An arm of a folding quadcopter turns by hand through 135° and must click and stay at both ends, against about 3 mN·m in flight. The arm's sleeve, 8.2 mm across, turns on a fixed plastic journal of 6.6 mm. Its flat underside lies 0.35 mm above a pedestal, 8 mm across, whose top is a straight crest 0.9 mm wide that drops 0.45 mm on both sides and slopes to 0.9 mm below at the rim. The catch has to work in this gap, inside a recess 8.6 mm across; the sleeve can be notched up to 0.4 mm deep, and the journal grooved to stop the catch from turning. It is worked thousands of times, and 400,000 are needed a year.

With 0.35 mm of height, only a thin metal spring fits. I stamp a ring from 0.18 mm spring steel, 8.4 mm across, and form a ridge 0.65 mm high across it. This makes two opposite bumps that share the load.

Against the plain sleeve the ring is bent 0.18 + 0.65 - 0.35 = 0.48 mm. In notches that take 0.28 mm of the bump it is still bent 0.2 mm, so the arm does not rattle. At about 10 N/mm that is 2 N seated and 4.8 N between. I estimate 16 mN·m to leave a notch, to be tested.

The hole is a 6.7 mm square with 2.2 mm corners. It leaves 0.85 mm of width at bumps and tabs and 0.37 mm between them, which spreads the bending. Two tabs, 1.2 mm wide, key the ring to the journal. They lie in line with the crest, a quarter turn from the bumps, so the bumps are free to dip.

The model, in CadQuery:

```python
"""Detent disc."""

import math
import cadquery as cq

DETENT_D, DETENT_BORE, DETENT_CORNER, DETENT_T = 8.4, 6.7, 2.2, 0.18  # the bore is a square with round corners
DETENT_TAB_W, DETENT_TAB_R, DETENT_FILLET = 1.2, 2.4, 0.45
BUMP_H = 0.65
BUMP_SLOPE = 40
BUMP_BEND = 4 * DETENT_T


def polar(radius, angle):
    return radius * math.cos(math.radians(angle)), radius * math.sin(math.radians(angle))


def detent_window(height):
    """The hole of the detent ring, with its two tabs. It leaves the ring wide at bumps and tabs and narrow between them, so that it bends evenly"""
    half, tab = DETENT_BORE / 2, DETENT_TAB_W / 2
    tabs = (
        cq.Workplane("XY")
        .pushPoints([(0, DETENT_TAB_R + half / 2), (0, -DETENT_TAB_R - half / 2)])
        .rect(DETENT_TAB_W, half)
        .extrude(height)
    )
    window = cq.Workplane("XY").rect(DETENT_BORE, DETENT_BORE).extrude(height).edges("|Z").fillet(DETENT_CORNER).cut(tabs)

    def tab_corners(y):
        return lambda e: abs(abs(e.Center().x) - tab) < 0.01 and abs(abs(e.Center().y) - y) < 0.01

    window = window.edges("|Z").filter(tab_corners(half)).fillet(DETENT_FILLET)
    return window.edges("|Z").filter(tab_corners(DETENT_TAB_R)).fillet(DETENT_T)


def bump_flank():
    """The straight length of each flank of the detent ring's ridge, and half the ridge's width at its foot."""
    slope, bends = math.radians(BUMP_SLOPE), 2 * BUMP_BEND + DETENT_T
    straight = (BUMP_H - bends * (1 - math.cos(slope))) / math.sin(slope)
    return straight, bends * math.sin(slope) + straight * math.cos(slope)


def bump_face(profile, side, z, foot, crest):
    """Draws one face of that ridge, from +y to -y (side 1) or back (side -1): it leaves the ring at height z, and turns with those radii."""
    half = bump_flank()[1]
    at_foot = [(half - polar(foot, 90 - a)[0], z + foot - polar(foot, 90 - a)[1]) for a in (0, BUMP_SLOPE / 2, BUMP_SLOPE)]
    at_crest = (polar(crest, 90 - BUMP_SLOPE)[0], z + BUMP_H - crest + polar(crest, 90 - BUMP_SLOPE)[1])
    near = [(side * y, h) for y, h in (*at_foot, at_crest)]
    far = [(-y, h) for y, h in near]
    return (
        profile.lineTo(*near[0])
        .threePointArc(near[1], near[2])
        .lineTo(*near[3])
        .threePointArc((0, z + BUMP_H), far[3])
        .lineTo(*far[2])
        .threePointArc(far[1], far[0])
        .lineTo(-side * DETENT_D, z)
    )


def make_detent_disc():
    """A steel spring ring of 10 N/mm, keyed to the journal by two tabs. It lies loose on the pedestal's crest, free to twist, and the ridge across it makes two bumps that share the load.
    Seated it is bent 0.2 and presses with 2 N; the arm leaves its notches at about 16 mN m, against 3 in flight,
    and the bumps begin to enter them about 10 degrees before the end. Between the notches it is bent 0.48"""
    inner, outer = BUMP_BEND, BUMP_BEND + DETENT_T
    height = BUMP_H + 2 * DETENT_T
    profile = bump_face(cq.Workplane("YZ").moveTo(DETENT_D, 0), 1, 0, outer, inner)
    profile = bump_face(profile.lineTo(-DETENT_D, DETENT_T), -1, DETENT_T, inner, outer)
    ridge = profile.close().extrude(DETENT_D, both=True)
    return cq.Workplane("XY").circle(DETENT_D / 2).extrude(height).cut(detent_window(height)).intersect(ridge)


result = make_detent_disc()
```
